Design the wood saw that folds into a pocket tool's handle, opens by thumb and must hold against 50 N at its tip pushing it shut; it is used on green and wet wood, and 100,000 are made a year. With the pivot as datum, the saw shut, x along the handle and y into it, the neighbours are a 3.97 mm pin at (0, 0), a steel floor at y = 9 beyond x = 14, which from 0.1 mm below the saw's mid-plane bends into the handle's wall at 1.5 mm inside radius, a magnet that holds a flat at y = 7.2 from x = 6 to 14, an open stop that meets the back at (9, -4.1), and a lock nose that rides the tail at 8.5 mm radius, then bears with a crown of 8 mm radius on the middle of an end face from (-5.15, -4.1) to (-5.5, -6.5). Ahead of the pivot, the handle has room to x = 87, from y = -5.5 to 9, and 2.4 mm of thickness, less what the pliers' joint takes at the far end: a latch of 4.8 mm radius about (89, 1.5) with a tail back to (81.5, 7.5), and a stop lug below the line from (84.2, -3.1) to (82.2, -5.0). The handle's wall is cut back to y = 1.3 from x = 16.4 to 34.8, where a thumb can reach the blade.

Wet wood grips a blade that is as thick as its cut. Set teeth would widen the cut but also rub the neighbouring blade, so I grind both faces instead: 1.8 to 1.9 mm thick at the teeth, 1.0 to 1.2 mm at the back.

The saw reaches about 85 mm from the pivot and uses nearly all the room. Its 26 teeth at 2.2 mm pitch make a 57 mm row, each 1.9 mm deep to carry chips. The points are ground from alternate sides, so that each one slices a side of the cut.

A 50 N push at the tip puts 50 × 85 ÷ 6.1 ≈ 700 N on the lock face. The nose's 8 mm crown presses on a strip 2 mm long and only about 0.36 mm high, where the contact stress peaks near 2 × 700 ÷ (π × 0.18 × 2) ≈ 1,240 MPa. That is below the roughly 1,500 MPa at which this hardened steel yields, so the face holds. The steel is 420 stainless at 52 HRC, passivated.

A through slot 17.8 × 3.6 mm gives the thumb a hold. Teeth and outline are blanked together, and the bore and lock face are ground after hardening.

CAD program (CadQuery, mm):

```python
"""Saw."""

from math import cos, dist, radians, sin, tan
import cadquery as cq


def turned(point, angle, about=(0, 0)):
    x, y, a = point[0] - about[0], point[1] - about[1], radians(angle)
    return about[0] + x * cos(a) - y * sin(a), about[1] + x * sin(a) + y * cos(a)


def polar(r, angle):
    return turned((r, 0), angle)


WALL = 1
BACK = 10
CEILING = BACK - WALL
PIVOT_D = 4
KICK_Y = 7.2
LOBE_R = 8.5
SPINE_Y = -4.1
LOCK_X, LOCK_SLOPE = 5.15, 9  # the lock face leans 4 degrees more than the nose's path: a wedge that locks itself


def on_lock_face(y):
    return LOCK_X + (y + SPINE_Y) * tan(radians(LOCK_SLOPE)), y


KICK = [(14, KICK_Y, 0.5), (6, KICK_Y, 0.6)]
LOCK_FACE = [(*turned(on_lock_face(y), 180), 0.3) for y in (6.5, -SPINE_Y)]
TANG = [(6, -SPINE_Y, 1), (-9.35, -SPINE_Y, 4.6), (*polar(LOBE_R / cos(radians(17)), 207), 8.3), *LOCK_FACE, (10.2, SPINE_Y, 1)]
HUMP = (14.4, CEILING, 0.5)  # lands on the steel web, which takes the hand's grip on a shut implement
HUMP_EDGE, HUMP_RELIEF = [(17.5, CEILING), (13.5, CEILING)], 60  # the hump is bevelled on one side to clear the bend between the handle's floor and wall
LONG_SPINE = [(11.6, -5.2, 1), (38, -5.4, 200), (86.3, -2.7, 1.3)]
SLOT_AT, SLOT_L, SLOT_W = (24.9, -1.2), 17.8, 3.6
SAW_PITCH, SAW_TEETH, SAW_DEPTH, SAW_ROOT, SAW_SLOPE = 2.2, 26, 1.9, (21.8, 6.2), -2.6
SAW_BACK, SAW_BACK_HALF, SAW_TAPER = [(15, -6), (87, -6)], 0.5, 1.9  # both faces are ground, thinner toward the back
SAW_GULLETS = [turned((SAW_ROOT[0] + i * SAW_PITCH, SAW_ROOT[1]), SAW_SLOPE, SAW_ROOT) for i in range(SAW_TEETH + 1)]
SAW_POINTS = [(x + SAW_PITCH / 2, y + SAW_DEPTH) for x, y in SAW_GULLETS[:-1]]
SAW = KICK + TANG + LONG_SPINE + [(80.2, 4.3), *[p for pair in zip(SAW_GULLETS[::-1], SAW_POINTS[::-1]) for p in pair], SAW_ROOT,
                                  (19.6, 8.4, 0.5), (16, CEILING, 1), HUMP]
THICK = 2
BEVELS = [(flank, -s * 0.85, s * 60) for i, tip in enumerate(SAW_POINTS) for s in [(-1) ** (i + 1)]  # pointed from alternate sides
          for flank in ([SAW_GULLETS[i + 1], tip], [tip, SAW_GULLETS[i]])] + [(HUMP_EDGE, 0.1, -HUMP_RELIEF)]


def outline(corners):
    """The closed wire through a list of corners, each with its radius if it has one."""
    bends = []
    for before, corner, after in zip(corners[-1:] + corners[:-1], corners, corners[1:] + corners[:1]):
        at = cq.Vector(*corner[:2])
        if not corner[2:]:
            bends.append([at])
            continue
        r = corner[2]
        a = (cq.Vector(*before[:2]) - at).normalized()
        b = (cq.Vector(*after[:2]) - at).normalized()
        half = a.getAngle(b) / 2
        middle = at + (a + b).normalized() * (r / sin(half) - r)
        bends.append([at + a * (r / tan(half)), middle, at + b * (r / tan(half))])

    start = bends[-1][-1]
    line = cq.Workplane("XY").moveTo(start.x, start.y)
    for bend in bends:
        line = line.lineTo(bend[0].x, bend[0].y)
        if len(bend) == 3:
            line = line.threePointArc(bend[1], bend[2])
    return line.close()


def wheel(edge, z, angle, top):
    """What the grinding wheel takes away along one bevel of a plate whose faces lie at +-top."""
    (x0, y0), (x1, y1) = edge
    side = 1 if angle > 0 else -1
    rise = top + 0.05 - side * z
    across = cq.Plane(origin=(x0, y0, z), xDir=(y0 - y1, x1 - x0, 0), normal=(x1 - x0, y1 - y0, 0))
    return (
        cq.Workplane(across)
        .polyline([(-0.5, -0.5 * tan(radians(angle))), (rise / tan(radians(abs(angle))), side * rise), (-0.5, side * rise)])
        .close()
        .extrude(dist(*edge))
        .val()
    )


# the plate with its pivot hole
plate = outline(SAW).moveTo(0, 0).circle(PIVOT_D / 2).extrude(THICK / 2, both=True)

bevels = cq.Workplane("XY").newObject([wheel(*bevel, THICK / 2) for bevel in BEVELS])
back = cq.Workplane("XY").newObject([wheel(SAW_BACK, s * SAW_BACK_HALF, s * SAW_TAPER, THICK / 2) for s in (1, -1)])
slot = cq.Workplane("XY", origin=(*SLOT_AT, 0)).slot2D(SLOT_L, SLOT_W).extrude(THICK, both=True)

result = plate.cut(bevels).cut(back).cut(slot)
```
